The case infeed conveyor stands outside the packer on its own two legs, and each leg has to be tied back to the machine frame. Measure x along the belt from the frame's left end, and z from the floor. The frame offers a steel cross beam, 80 mm wide, from x = 72 to 152, with its top at z = 700 and its long edges rounded to a radius of 8 mm; you may weld to it. The leg's centre is at x = −202. An M6 screw comes through the leg from outside at z = 716 and must find its thread in your part, which lies flat on the leg's inner face. On the way the tie passes a guard pane at x = 15 to 21, through a slot 16 mm wide whose bottom is at z = 696. A shove on the conveyor puts 250 N along each tie. The hall is dry. 40 a year.

A flat bar on edge does this: it lies against the leg, stands on the beam and slips through a narrow slot. I cut it by laser from 8 mm S235 plate, 359 × 32 mm. In the 16 mm slot that leaves 4 mm each side for welding error.

With its lower edge at z = 700 it rests on the beam's flat top for 57 mm, from x = 80 to 137, which gives length for the weld, and its middle falls at z = 716, where the screw arrives. The M6 thread is tapped in the plate, eight turns in 8 mm, so nobody has to hold a nut between the legs. It sits 20 mm from the end, whose corners are rounded. The 250 N load is only 250 / (8 × 32) = 1 N/mm², so thickness is set by the thread and by handling.

The model, in build123d:

```python
"""Infeed tie, drawn lying flat. The origin is on the screw's axis (x = -202, z = 716 on the machine); X runs along the belt, Y points up on the machine, and Z is the thickness."""

from collections import namedtuple
from functools import cache
from build123d import *

MID_POST_X = (1510, 1850)
CROSS_X = (112, MID_POST_X[0])
LUG_T = 8
STAND_X = (-202, 4560)
X, Y, Z = Vector(1, 0, 0), Vector(0, 1, 0), Vector(0, 0, 1)
CUT = Mode.SUBTRACT
FROM_BASE = (Align.CENTER, Align.CENTER, Align.MIN)
PITCH = {3: 0.5, 4: 0.7, 5: 0.8, 6: 1, 8: 1.25, 10: 1.5, 12: 1.75, 14: 1.5, 16: 1.5, 20: 2.5, 22: 1.5}
SKETCH_PLANE = {"X": (Plane.YZ, X), "Y": (Plane.XZ, Y), "Z": (Plane.XY, Z)}
Holes = namedtuple("Holes", "kind d points along depth blind fine", defaults=(False, 0))  # kind: drill, tap or ream; fine: a fine pitch
Plate = namedtuple("Plate", "points t holes windows", defaults=((), ()))


def outline(points):
    """A flat face through (u, v) or (u, v, corner radius)."""
    flat = [p[:2] for p in points]
    if sum(a[0] * b[1] - a[1] * b[0] for a, b in zip(flat, flat[1:] + flat[:1])) < 0:
        flat.reverse()
    with BuildSketch() as face:
        Polygon(*flat, align=None)
        for u, v, radius in (p for p in points if len(p) == 3):
            fillet(face.vertices().sort_by_distance((u, v, 0))[0], radius)
    return face.sketch


def prism(face, axis, lo, hi, mode=Mode.ADD):
    """Extrudes a face along an axis. It is drawn in (y, z) for X, (x, z) for Y and (x, y) for Z."""
    plane, way = SKETCH_PLANE[axis]
    extrude(Pos(way * lo) * (plane * face), amount=hi - lo, dir=way, mode=mode)


def boss(d, starts, along, length, mode=Mode.ADD):
    """Cylinders from one start point, or from a list of them."""
    with Locations(*[Plane(p, z_dir=along).location for p in (starts if isinstance(starts, list) else [starts])]):
        Cylinder(d / 2, length, align=FROM_BASE, mode=mode)


def bore(*groups):
    """Sinks holes. A blind thread has its core hole three pitches deeper."""
    for h in groups:
        boss(h.d, list(h.points), h.along, h.depth, CUT)
        if h.kind == "tap" and h.blind:
            boss(round(h.d - PITCH[h.d], 1), list(h.points), h.along, h.depth + 3 * PITCH[h.d], CUT)


def cut_flat(plate):
    """A flat piece that lies on z = 0, with its holes."""
    with BuildPart() as piece:
        prism(outline(plate.points), "Z", 0, plate.t)
        for window in plate.windows:
            prism(outline(window), "Z", 0, plate.t, CUT)
        bore(*plate.holes)
    return piece.part


def through(kind, d, points, t):
    """Holes down through a flat piece."""
    return Holes(kind, d, [(u, v, t) for u, v in points], -Z, t)


INFEED_TIE = Plate([(-20, -16, 6), (CROSS_X[0] + 25 - STAND_X[0], -16), (CROSS_X[0] + 25 - STAND_X[0], 16), (-20, 16, 6)], LUG_T, [through("tap", 6, [(0, 0)], LUG_T)])


@cache
def make_infeed_tie():
    return cut_flat(INFEED_TIE)


result = make_infeed_tie()
```
